This part carries the control units in the tower of a driverless outdoor tractor; 100 are needed a year. It stands upright on four rubber mounts with M6 threads, 480 mm apart across and 420 mm in height, and goes in through a 720 × 600 mm hatch. Other screws pass 348 mm either side of its centre and must stay reachable.

The units weigh about 7 kg and are held by M4 screws through 2 mm lugs (body; screw pitch, in mm): computer 230 × 160; 244 × 132. Board case 190 × 140; 204 × 112. Ethernet switch 160 × 70; 174. Safety controller 170 × 90; 184. Radio router 90 × 80; 104. Steering drive 124 × 80; 138. Converters 150 × 96; 164 and 90 × 56; 104. Plugs leave each lower edge and need 50 mm below them between rows.

Eight units have to fit on one plate that still passes the hatch. I set them in three rows with at least 60 mm between rows for plugs and bends. The middle row, with board case, safety controller and router, is the widest at 563 mm over its lugs, so the plate is 580 mm wide. Its height is 560 mm, which leaves 20 mm above and below in the hatch. The screws at 348 mm pass 58 mm outside its edges.

The plate is 6 mm aluminium, laser cut and tapped. It weighs 5.3 kg, where steel of that thickness would put about 15 kg on the rubber mounts. An M4 × 8 screw through a 2 mm lug uses the full 6 mm of thread and doesn't stand out behind, so no nuts are needed. The four 6.6 mm mount holes lie near the corners, clear of every lug, and can be reached with the units in place.

CAD program (CadQuery, mm):

```python
"""Electronics plate, drawn lying flat about its centre: y points up once it stands, and the units go on the face at z = 0."""

import cadquery as cq

POST_X = 240
RACK = (580, 560)
RACK_T = 6
RACK_MOUNTS = 420
RACK_UNITS = {
    "Computer": ((-85, 195), (230, 160, 66), 11), "Ethernet switch": ((142, 150), (160, 70, 36), 8),
    "Safety controller": ((40, -15), (170, 90, 72), 20), "Radio router": ((215, -20), (90, 80, 30), 4),
    "Steering drive": ((-156, -210), (124, 80, 44), 6), "Converter 12 V": ((-15, -222), (90, 56, 36), 4), "Converter 24 V": ((139, -202), (150, 96, 50), 4)}
EAR = 14
BOARD_AT = (-180, -15)
BOARD_CASE = (190, 140, 56)
CLEAR = {3: 3.4, 4: 4.5, 5: 5.5, 6: 6.6, 8: 9, 10: 11, 12: 13.5, 16: 17.5}


def grid(centre, wide, high=0):
    """Two places `wide` apart, or four on a rectangle."""
    x, y = centre
    return [(x + u * wide / 2, y + v * high / 2) for v in ((1, -1) if high else (0,)) for u in (1, -1)]


RACK_MOUNT_AT = grid((0, 0), 2 * POST_X, RACK_MOUNTS)


def lugs(centre, size):
    """Where an electrical unit is screwed down: two lugs on a small one, four on a large one."""
    return grid(centre, size[0] + EAR, size[1] - 2 * EAR if size[1] > 120 else 0)


def unit_lugs(units):
    return [p for centre, size, _ in units.values() for p in lugs(centre, size)]


RACK_LUG_AT = unit_lugs(RACK_UNITS) + lugs(BOARD_AT, BOARD_CASE)

plate = (
    cq.Workplane("XY", origin=(0, 0, -RACK_T))
    .rect(*RACK)
    .extrude(RACK_T)
    .edges("|Z")
    .fillet(12)
    .faces(">Z")
    .workplane(origin=(0, 0, 0))
    .pushPoints(RACK_MOUNT_AT)
    .hole(CLEAR[6])
    .faces(">Z")
    .workplane(origin=(0, 0, 0))
    .pushPoints(RACK_LUG_AT)
    .hole(4)
)

result = plate
```
